- The flaring end of a cornet, which radiates the sound.
- Datum: its small end, with x along the axis toward the mouth.
- The small end fits over a tube 12.7 mm outside, 5 mm deep.
- It must add about 360 mm to the air path. The mouth must be 110 to 135 mm across.
- A hoop of 1.5 mm round wire, 118.6 mm across its centre line, is held in the mouth's edge.
- Three valve housings stand beside it between x = 79 and 151 mm. Their surfaces are 14 mm from the bell's axis.
- Braces hold it at x = 64, 90 and 140 mm.
- Load: 50 N across the axis at the mouth's edge.
- Knocks, sweat and breath moisture.
- Yearly need: 3,000.

A long thin horn of revolution suits spinning, but not from a flat disc: that would have to be over 200 mm across and close down to a 12.8 mm stem. I cut a fan-shaped blank from C260 brass sheet, braze it along one lengthwise seam, then hammer and spin it on a steel mandrel, annealed between stages, with a 0.5 mm wall. The seam must be worked flush, and the narrow stem is the difficult stretch.

The small end is 12.8 mm inside, leaving 0.1 mm for solder. From there a straight cone of 1.1° per side runs for 229 mm. At x = 140 mm it is still only 9.6 mm in outside radius, so 4.4 mm remains for a brace beside the valve housing. Beyond the cone, four arcs open the flare steadily to the mouth at 362 mm.

The edge curls 295° round the wire hoop, which stiffens it against knocks and hides the cut edge. The finished rim is 121 mm across.

With 50 N at the mouth, the section at the last brace carries 50 x 222 = 11,100 N·mm. Its modulus is 134 mm³, giving 83 MPa.

The part in FreeCAD (millimetres):

```python
"""Bell. Its small end is at the origin; the brief's x, toward the mouth, is z here."""

import math

import FreeCAD as App
import Part
from FreeCAD import Vector

SOLDER_BORE = 12.8  # takes a bent or pressed end of 1/2 inch tube
BELL_WALL = 0.5
BELL_CONE = 1.1
RIM_WIRE = 1.5
FLARE = (229, (3.3, 1170), (14.5, 130), (41, 45), (8, 145))  # the inside: straight stem, then (angle, radius)
RIM_CURL = (295, RIM_WIRE / 2 + BELL_WALL + 0.02)


def bell_line(rim, wall=0):
    """The bell's inside from its small end to the rim or, with the wall, its outside."""
    stem, *bends = (*FLARE, rim)
    heading = math.radians(90 - BELL_CONE)
    x, z = SOLDER_BORE / 2 + wall * math.sin(heading), -wall * math.cos(heading)
    points = [Vector(x, 0, z)]
    x, z = x + stem * math.cos(heading), z + stem * math.sin(heading)
    points.append(Vector(x, 0, z))

    # each bend adds its middle and its end
    for angle, radius in bends:
        r = radius - wall
        cx, cz = x + r * math.sin(heading), z - r * math.cos(heading)
        for _ in range(2):
            heading -= math.radians(angle / 2)
            x, z = cx - r * math.sin(heading), cz + r * math.cos(heading)
            points.append(Vector(x, 0, z))
    return points


inside, outside = bell_line(RIM_CURL), bell_line(RIM_CURL, BELL_WALL)

profile = [Part.LineSegment(inside[0], inside[1]).toShape()]
for i in range(2, len(inside), 2):
    profile.append(Part.Arc(inside[i - 1], inside[i], inside[i + 1]).toShape())
profile.append(Part.LineSegment(inside[-1], outside[-1]).toShape())
for i in range(len(outside) - 2, 1, -2):
    profile.append(Part.Arc(outside[i + 1], outside[i], outside[i - 1]).toShape())
profile.append(Part.LineSegment(outside[1], outside[0]).toShape())
profile.append(Part.LineSegment(outside[0], inside[0]).toShape())

result = Part.Face(Part.Wire(profile)).revolve(Vector(0, 0, 0), Vector(0, 0, 1), 360)
Part.show(result)
```
